- Holds the free upper end of a gear pin in the plastic roof of a small servo, and is the thrust face for the steel gear below it.
- Datum: the face of the roof's boss. The boss is 6 mm across and can be bored 1.65 mm deep.
- Pin: hardened, 2.01 mm, fixed at its other end. It doesn't turn, and reaches 1.3 to 1.4 mm into the boss. It must find its way in blind as the roof is fitted.
- Gear: its end face is 0.4 mm below the boss and needs 0.1 mm of play.
- Side load from the pin: up to 140 N at stall.
- Our smallest reamer is 2 mm. Grease is present.
- 40,000 a year, two per servo.

The pin alone would press on the nylon with 140 / (2.01 x 1.4) = 50 MPa, even if all that length bore. A brass body 4 mm across and 1.3 mm long bears on 0.9 mm, between its own 0.2 mm chamfer and one as deep at the mouth of its hole. That brings the pressure down to 140 / (4 x 0.9) = 39 MPa, and the body still leaves 1 mm of boss round it. Free-cutting C360 turns quickly from bar and gives the greased steel gear a good face to rub on.

The flange is 0.3 mm thick, which takes up the 0.4 mm gap less the 0.1 mm of play. At 5 mm across it stays within the boss and stops the bush at its depth.

The hole in the boss is 3.96 mm, so the body goes in with a press of 0.04 mm. It is also knurled, to 4 mm over the crests, so that it neither drops out nor turns with the gear.

The bore is reamed to 2.02 mm, 0.01 over the pin: it slips on, yet adds little tilt. A 0.2 mm countersink in the flange catches the pin as the roof comes down, and a 0.2 mm chamfer at the other end starts the body in its hole.

CAD program (CadQuery, mm):

```python
"""Top bush, drawn upside down: the boss's face is at z = 0, the body goes into the boss toward -Z, and the flange meets the gear toward +Z. The body's knurl isn't drawn."""

import cadquery as cq

EDGE_R = 0.2
TOP_BUSH_BORE = 2.02
BUSH_D = 4
BUSH_L = 1.3
BUSH_FLANGE_D = 5
BUSH_FLANGE = 0.3

bore = TOP_BUSH_BORE

sleeve = (
    cq.Workplane("XY")
    .circle(BUSH_FLANGE_D / 2)
    .extrude(BUSH_FLANGE)
    .union(cq.Workplane("XY").circle(BUSH_D / 2).extrude(-BUSH_L))
    .faces("<Z")
    .edges()
    .chamfer(EDGE_R)
    .faces(">Z")
    .workplane(origin=(0, 0, BUSH_FLANGE))
    .cskHole(bore, bore + 2 * EDGE_R, 90)
)

result = sleeve
```
